- Leads up to 7 W from a circuit board's transistors down to a motor's aluminium end plate.
- Datum: end plate's face, z = 0; x outward from the motor's axis, x = 0 on the line of two M3 threads at y = ±6 mm, 7 mm deep.
- The end plate's face ends at x = 5.
- A brake star spins at z = 0.5 to 2.5, with its tips at x = −6.
- A fixed plate lies at z = 12.5 to 14.5. The way through it is a window 8.6 mm in x and 22.6 in y, centred on the threads.
- Board underside: z = 20.5. The hot area is 22 x 22 mm, centred at x = −5. A soft insulating pad of 3 W/mK, 0.8 mm thick when squeezed, fills the last gap.
- It goes in from above, before the board.
- Dry and enclosed. 3,000 a year.

The hot area is wider than the window below it, and its centre lies 5 mm off the line of the threads. That calls for a T with uneven arms: a narrow leg through the window and a broad head above the plate.

The leg is 8 x 22 mm, which leaves 0.3 mm all round in the window and 2 mm to the spinning tips. The head is 22 x 22 x 4.5 mm and reaches 12 mm past the leg toward the axis, 2 mm the other way. The whole is 19.7 mm high, so the pad is squeezed to 0.8 mm.

Two countersunk holes run down through head and leg. The screws press the foot on the end plate and stay below the pad.

The T has the same section along its width, so 6063 is extruded to shape, sawn to 22 mm and drilled. Less its two holes, the leg passes heat at about 15.2 / (0.2 × 158) = 0.5 K/W, and the pad, which doesn't touch the screw heads, adds 0.65. At 7 W that is 8 K.

The part in CadQuery (millimetres):

```python
"""Heat bridge. It leads the transistors' heat from a pad under the board, through the fixed plate's window, into the motor's end plate."""

import cadquery as cq

LEAD = 0.5  # radius of the profile's corners
CLEAR = {2: 2.4, 2.5: 2.9, 3: 3.4, 4: 4.5, 5: 5.5, 6: 6.6, 10: 11}
SUNK_HEAD = 2.24  # times the thread
SUNK_BELOW = 0.2
SHIELD_FLANGE = 3.5
SHIELD_HUB = 9
CARRIER_THICK = 2
BOARD_GAP = 6
BRIDGE_WIDE = 22
BRIDGE_LEG = 8
BRIDGE_HEEL = 2
BRIDGE_HEAD = 4.5
BRIDGE_SCREWS = 12
PAD_FITTED = 0.8
SHIELD_PILLAR = 18
BRIDGE_HIGH = SHIELD_FLANGE + SHIELD_PILLAR + CARRIER_THICK + BOARD_GAP - SHIELD_HUB - PAD_FITTED


def sink_d(m):
    return SUNK_HEAD * m + 2 * SUNK_BELOW


BRIDGE_MIDDLE = BRIDGE_LEG / 2 + BRIDGE_HEEL - BRIDGE_WIDE / 2  # of its square head


def bridge_profile():
    leg, heel, toe, under = BRIDGE_LEG / 2, BRIDGE_MIDDLE + BRIDGE_WIDE / 2, BRIDGE_MIDDLE - BRIDGE_WIDE / 2, BRIDGE_HIGH - BRIDGE_HEAD
    return [(-leg, 0), (leg, 0), (leg, under), (heel, under), (heel, BRIDGE_HIGH), (toe, BRIDGE_HIGH), (toe, under), (-leg, under)]


bridge = (
    cq.Workplane("XZ")
    .polyline(bridge_profile())
    .close()
    .extrude(BRIDGE_WIDE / 2, both=True)
    .edges("|Y")
    .fillet(LEAD)
    .faces(">Z")
    .workplane(origin=(0, 0, BRIDGE_HIGH))
    .pushPoints([(0, side * BRIDGE_SCREWS / 2) for side in (-1, 1)])
    .cskHole(CLEAR[3], sink_d(3), 90)
)

result = bridge
```
